- Job: splits the oil for a pair of lifting cylinders that work side by side. Two separate circuits, "raise" and "lower", each with one hose in and two out.
- Flow: up to 120 L/min in, 60 L/min to each cylinder.
- Pressure: up to 250 bar.
- Hoses: all six end in M27×2 studs that seal on a flat face 40 mm across; their nuts are 32 mm across flats.
- Both supply hoses arrive from one side of the machine. The four outlets face forward, through an opening 350 mm wide.
- Mounting: on a flat steel deck with two M12 threads, 140 mm apart across the machine.
- Outdoors, under a moving arm.
- Quantity: 40 a year.

Two circuits with three ports each fit in one block with two parallel galleries. I saw it from bright flat bar, 90 × 280 × 100 mm, so most faces need no machining. S355 holds the pressure easily at these walls.

Each gallery is an 18 mm hole drilled in through its own inlet port, so no drilling has to be plugged afterwards. At 120 L/min the oil runs at 7.9 m/s. The galleries lie at heights of 28 and 72 mm, which leaves 26 mm of steel between them and 4 mm between the inlets' spot faces.

The outlets are staggered: "raise" at 95 mm either side of the middle, "lower" at 45 mm and higher up, so a spanner gets round each nut. Two M12 bolts pass down behind the galleries, with 19 mm of steel between. The spot faces are milled, because the studs seal on them.

CAD program (OpenSCAD, mm):

```openscad
// Lift manifold.

$fn = 96;
eps = 0.01;

DRILL_POINT = tan(31);  // a 118 degree point's length per mm of radius

// An ISO 9974-1 port, on whose flat face the stud's soft seal bears
PORT_SIZE = 27;
PORT_PITCH = 2;
PORT_BORE = 16;
SPOT_FACE = 40;
PORT_DEPTH = 20;
SPOT_DEPTH = 1;

MANIFOLD = [90, 280, 100];
MANIFOLD_SCREWS = [[-30, 70], [-30, -70]];
SCREW_CLEARANCE = 13.5;  // M12
GALLERIES = [[28, 95], [72, 45]];  // height, outlets' y
INLET_X = 5;
OIL_WAY = 18;
BORE_DEPTH = 38;

// The holes run along +z; depth is of the full diameter.
module drilled(d, depth) {
    r = d / 2;
    rotate_extrude()
        polygon([[0, 0], [r, 0], [r, depth], [0, depth + r * DRILL_POINT]]);
}

// A tapped port, begun at the floor of its spot face.
module faced_port() {
    r = (PORT_SIZE - PORT_PITCH) / 2;
    end = PORT_DEPTH + 2 * PORT_PITCH;
    rotate_extrude()
        polygon([
            [0, -SPOT_DEPTH - eps],
            [SPOT_FACE / 2, -SPOT_DEPTH - eps],
            [SPOT_FACE / 2, 0],
            [PORT_SIZE / 2, 0],
            [PORT_SIZE / 2, PORT_DEPTH],
            [r, PORT_DEPTH],
            [r, end],
            [0, end + r * DRILL_POINT]
        ]);
}

module inlet(z, y) {
    translate([INLET_X, MANIFOLD[1] / 2 - SPOT_DEPTH, z])
        rotate([90, 0, 0]) {
            faced_port();
            drilled(OIL_WAY, MANIFOLD[1] / 2 + y + 8);
        }
}

module outlet(z, y) {
    translate([MANIFOLD[0] / 2 - SPOT_DEPTH, y, z])
        rotate([0, -90, 0]) {
            faced_port();
            drilled(PORT_BORE, BORE_DEPTH);
        }
}

difference() {
    translate([-MANIFOLD[0] / 2, -MANIFOLD[1] / 2, 0])
        cube(MANIFOLD);

    for (g = GALLERIES) {
        inlet(g[0], g[1]);
        for (s = [1, -1])
            outlet(g[0], s * g[1]);
    }

    for (p = MANIFOLD_SCREWS)
        translate([p[0], p[1], -eps])
            cylinder(d = SCREW_CLEARANCE, h = MANIFOLD[2] + 2 * eps);
}
```
